Where two coils of a 230 V motor winding cross outside the iron core, something has to keep their enamelled wires from rubbing together. About the motor's axis, the inner bundle has a rounded back that reaches out to radius 27.0, and the outer bundle has a flat underside, 4.2 wide, at radius 27.5; they cross almost squarely, each at some 40 degrees to the circumference. Cord laces the crossing and resin then fills it, the winding runs at about 130 °C with a cut-off at 145, and with 18 crossings to a motor the need is 27,000 a year.

The gap is only 0.5, so this has to be film. I take PPSU, 0.25 thick, which stays solid at the cut-off temperature and leaves half the gap for resin.

The bundles can touch only where the inner one's rounded back passes under the 4.2 wide flat of the outer one. Laid at 40 degrees, that contact is about 3 mm long in each direction. A piece 6 round the circumference and 7 along the axis covers it with more than 1 mm to spare on every side, which allows for some slip while the cord is drawn tight.

I curve it hot to a 27.5 outer radius. It then lies against the outer bundle without springing back, and needs no holes or tabs.

The model, in FreeCAD:

```python
"""Phase separator. Film between two coils where they cross; the origin is on the motor's axis."""

from math import degrees
import FreeCAD as App
import Part
from FreeCAD import Vector

LINER_T = 0.25
OUTER_LAYER = (27.5, 31.8)
SEPARATOR_W = 6
SEPARATOR_L = 7

radius = OUTER_LAYER[0]
arc = degrees(SEPARATOR_W / radius)
base = Vector(0, 0, -SEPARATOR_L / 2)
axis = Vector(0, 0, 1)

outer = Part.makeCylinder(radius, SEPARATOR_L, base, axis, arc)
inner = Part.makeCylinder(radius - LINER_T, SEPARATOR_L, base, axis, arc)
separator = outer.cut(inner)
separator.rotate(Vector(0, 0, 0), axis, -arc / 2)

result = separator
Part.show(result)
```
